- Upper part of a scale's dial movement. It stands on a flat steel deck. Datum: deck and spindle axis; y rearward.
- Spindle: 4 mm journal above a 5 mm body, whose shoulder is 43.1 mm up.
- Dial face: a disc with its underside 45.2 mm up, held by two ST3.5 screws at x = ±30.
- Rack: flat bar 2.5 mm thick, from x = −13 to −3 (tooth tips), underside 6.25 mm up. At zero it reaches from y = −61 to 20; it moves 21.4 mm rearward and 3 mm forward. Past full load it runs on rearward by up to 1.4 mm, until its side arm meets this part's front wall. It needs guiding, with a little freedom toward the pinion.
- The rack's front end has a side arm out to x = −21. A 3.9 mm coil spring at x = −17, 8 mm up, pulls it rearward with under 1 N.
- The platform is lowered over this part: opening 48 mm wide, with a 77 mm circle round the spindle. In use it hangs free round this part and can shift 2 mm sideways; it must not touch.
- Greased, indoors. 20,000 a year.

Spindle bearing, rack guides and dial seat must agree with each other, so one piece carries all three. The forces are tiny; 1.5 mm DC01, stamped, bent into a hat and zinc plated, is ample.

The two walls stand 45 mm apart and each has a window for the rack, so the bar is guided at two places over its whole stroke. The windows leave 0.3 mm above the bar, 0.1 mm behind it and 0.4 mm toward the pinion, so the teeth can close up. The front wall is cut away beside the window for the spring. The 1.5 mm strip left between the two stops the rack's arm past full load. The rear wall has two 1.6 mm holes for its hook.

The top has a reamed 4.1 mm bearing hole. Two wings, 73 mm across and 13 mm wide, reach out to the face screws, with 2.7 mm pilot holes. They pass the 77 mm circle with 2 mm to spare at each end, and the 42 mm body passes the 48 mm opening. In use that leaves the platform 3 mm a side, 1 mm more than it can shift. A 45 mm body would leave only 1.5 mm, 0.5 mm less than the shift, so the platform could rub on the front wall and falsify the reading. Each foot takes two rivets.

The model, in FreeCAD:

```python
"""Pinion bridge. Upper bearing of the spindle, with two wings for the face. The rack slides through both walls, with room to lean on the pinion.

z = 0 is the deck, and the spindle's axis stands at y = 112 (DIAL_Y). FRAME_TOP, RACK_Z, RACK_SPRING_Z and FACE_Z are heights above the ground, which lies 66 mm below the deck.
"""

import FreeCAD as App
import Part
from FreeCAD import Vector

SHEET = 1.5
RIVET_HOLE = 3.2
DIAL_Y = 112
MODULE = 0.4
TEETH = 17
PITCH_R = MODULE * TEETH / 2
FRAME_TOP = 66
BRIDGE_W, BRIDGE_FRONT, BRIDGE_REAR = 42, 82.5, 127.5  # the width leaves 3 mm a side in the platform's opening, which can shift 2 mm
BRIDGE_RIVETS = [(x, y) for y, xs in ((BRIDGE_FRONT - 7.5, (1, 12)), (BRIDGE_REAR + 7.5, (-10, 10))) for x in xs]
RACK_Z = 73.5
RACK_T = 2.5
RACK_BACK = -13
RACK_SPRING_X = -17
RACK_SPRING_Z, ANCHOR_HOLE, ANCHOR_PITCH = RACK_Z + 0.5, 1.6, 3.9
RACK_SPRING = dict(outer=3.9)
UPPER_JOURNAL = 4
JOURNAL_PLAY = 0.1
FACE_Z = 112
FACE_T = 0.8
FACE_SCREW_X = 30
BRIDGE_H = FACE_Z - FACE_T - FRAME_TOP

t, z = SHEET, RACK_Z - FRAME_TOP
spring_z = RACK_SPRING_Z - FRAME_TOP


def bend_edges(shape, corners):
    """Edges along X whose midpoints lie at the given (y, z) corners."""
    points = [Vector(0, cy, cz) for cy, cz in corners]
    return [e for e in shape.Edges if any(e.CenterOfMass.distanceToPoint(v) < 0.001 for v in points)]


# The bent sheet; the inner radius is one thickness
front, rear = BRIDGE_FRONT - t / 2, BRIDGE_REAR + t / 2
profile = [
    (BRIDGE_FRONT - 13, 0), (front + t, 0), (front + t, BRIDGE_H - t),
    (rear - t, BRIDGE_H - t), (rear - t, 0), (BRIDGE_REAR + 13, 0),
    (BRIDGE_REAR + 13, t), (rear, t), (rear, BRIDGE_H),
    (front, BRIDGE_H), (front, t), (BRIDGE_FRONT - 13, t),
]
outline = Part.makePolygon([Vector(-BRIDGE_W / 2, py, pz) for py, pz in profile + profile[:1]])
p = Part.Face(outline).extrude(Vector(BRIDGE_W, 0, 0))
inner = [(front + t, BRIDGE_H - t), (rear - t, BRIDGE_H - t), (rear, t), (front, t)]
p = p.makeFillet(t, bend_edges(p, inner))
outer = [(front + t, 0), (rear - t, 0), (rear, BRIDGE_H), (front, BRIDGE_H)]
p = p.makeFillet(2 * t, bend_edges(p, outer))

# Wings for the face
wing_r = 13 / 2
wing_z = BRIDGE_H - t
a = Vector(-FACE_SCREW_X, DIAL_Y - wing_r, wing_z)
b = Vector(FACE_SCREW_X, DIAL_Y - wing_r, wing_z)
c = Vector(FACE_SCREW_X, DIAL_Y + wing_r, wing_z)
d = Vector(-FACE_SCREW_X, DIAL_Y + wing_r, wing_z)
slot = Part.Wire([
    Part.LineSegment(a, b).toShape(),
    Part.Arc(b, Vector(FACE_SCREW_X + wing_r, DIAL_Y, wing_z), c).toShape(),
    Part.LineSegment(c, d).toShape(),
    Part.Arc(d, Vector(-FACE_SCREW_X - wing_r, DIAL_Y, wing_z), a).toShape(),
])
wings = Part.Face(slot).extrude(Vector(0, 0, t))
p = p.fuse(wings).removeSplitter()

# Rivets, upper journal and face screws
rivets = [Part.makeCylinder(RIVET_HOLE / 2, t, Vector(x, y, 0)) for x, y in BRIDGE_RIVETS]
journal = Part.makeCylinder((UPPER_JOURNAL + JOURNAL_PLAY) / 2, BRIDGE_H, Vector(0, DIAL_Y, 0))
screws = [Part.makeCylinder(2.7 / 2, BRIDGE_H, Vector(x, DIAL_Y, 0)) for x in (-FACE_SCREW_X, FACE_SCREW_X)]
p = p.cut(rivets + [journal] + screws)

# Rack slot and spring anchor holes
slot_w = MODULE - PITCH_R - RACK_BACK + 0.5
rack_h = RACK_T + 0.3
rack = Part.makeBox(
    slot_w, BRIDGE_REAR + t, rack_h,
    Vector(RACK_BACK - 0.1, 0, z + 0.15 - rack_h / 2),
)
anchors = [
    Part.makeCylinder(ANCHOR_HOLE / 2, BRIDGE_REAR + t, Vector(RACK_SPRING_X, 0, spring_z + dz), Vector(0, 1, 0))
    for dz in (-ANCHOR_PITCH / 2, ANCHOR_PITCH / 2)
]
p = p.cut([rack] + anchors)

# Spring passage, open to the side of the front wall
passage_h = RACK_SPRING["outer"] + 2
passage = Part.makeBox(
    BRIDGE_W, BRIDGE_FRONT + t, passage_h,
    Vector(RACK_SPRING_X + RACK_SPRING["outer"] / 2 + 0.45 - BRIDGE_W, 0, spring_z - passage_h / 2),
)
passage = passage.makeFillet(1.5, [e for e in passage.Edges if abs(e.tangentAt(e.FirstParameter).y) > 0.9])
result = p.cut(passage).removeSplitter()
Part.show(result)
```
